A drone's landing legs come off for transport, and this fitting is the upper end of the leg. It is bonded to a carbon tube, 22 mm outside, and goes up into a socket on the body. Measured from the socket's mouth, the bore is 22.0 mm and 42 mm deep, with a 3 mm pin across it 37 mm up that must set the leg's direction. A ring nut with a 28 mm thread draws the fitting against the mouth; below the thread the nut narrows to 25.1 mm. A 3 mm pin, parallel to the first, also secures the tube, 18 mm below the mouth. In a landing the skid, 242 mm down, pushes sideways on the leg with 40 N. The yearly number is 120, for use in rain and dirt.

The fitting is round and two of its diameters are fits, so it is turned from 6061 aluminium. Only the slot and the pin hole follow.

The 40 N push makes 9.7 N m at the mouth. The spigot there is 21.92 mm outside and 18 inside, which gives 17 MPa. It is 40 mm long and has 0.08 mm of play, so the leg doesn't rattle but still comes out by hand.

A flange 26.5 mm across and 2.5 thick passes through the nut's thread and catches on its 25.1 mm step. Below it the body is 24.8 mm, so the nut slides over it. The tube is bonded 25 mm deep in a 22.3 mm bore.

A slot 3.2 mm wide and 5.5 deep in the top end drops over the socket's pin and fixes the skid's direction.

CAD program (FreeCAD, mm):

```python
"""Leg plug, its top end up. Heights are from the skid's axis; the socket's mouth is at 242."""

import FreeCAD as App
import Part
from FreeCAD import Vector

GLUE = 0.15
DOWEL_SEAT = 2.97                             # press fit of an ISO 2338 pin of 3
LEG_TUBE = (22, 20)
LEG_TUBE_S = (11, 237)
PLUG_S = (212, 282)
PLUG_D = 22
LEG_FACE = 242
LEG_FLANGE = (26.5, 2.5)
LEG_PIN_S = 279
TUBE_PINS_S = (28, 224)


def turned(outer, inner):
    """A revolve of (diameter, position) points: the outside, and the bore."""
    points = [Vector(d / 2, 0, h) for d, h in outer + inner[::-1]]
    face = Part.Face(Part.makePolygon(points + points[:1]))
    return face.revolve(Vector(0, 0, 0), Vector(0, 0, 1), 360)


LEG_BORE = LEG_TUBE[0] + 2 * GLUE
FERRULE_D, FLANGE_S = 24.8, LEG_FACE - LEG_FLANGE[1]
PLUG_OUTER = [(FERRULE_D - 0.8, PLUG_S[0]), (FERRULE_D, PLUG_S[0] + 0.4), (FERRULE_D, FLANGE_S), (LEG_FLANGE[0], FLANGE_S), (LEG_FLANGE[0], LEG_FACE), (PLUG_D - 0.08, LEG_FACE),
              (PLUG_D - 0.08, PLUG_S[1] - 1), (PLUG_D - 1.5, PLUG_S[1])]
PLUG_INNER = [(LEG_BORE + 0.6, PLUG_S[0]), (LEG_BORE, PLUG_S[0] + 0.3), (LEG_BORE, LEG_TUBE_S[1]), (18, LEG_TUBE_S[1]), (18, PLUG_S[1])]
PLUG_SLOT = (3.2, LEG_PIN_S - 2.5)


def cross_hole(d, s):
    return Part.makeCylinder(d / 2, 40, Vector(0, -20, s), Vector(0, 1, 0))


def make_leg_plug():
    plug = turned(PLUG_OUTER, PLUG_INNER)
    slot = Part.makeBox(PLUG_SLOT[0], 40, PLUG_S[1] - PLUG_SLOT[1], Vector(-PLUG_SLOT[0] / 2, -20, PLUG_SLOT[1]))
    plug = plug.cut(slot)                     # clocks the skid on the socket's pin
    plug = plug.cut(cross_hole(DOWEL_SEAT, TUBE_PINS_S[1]))
    return plug.removeSplitter()


result = make_leg_plug()
Part.show(result)
```
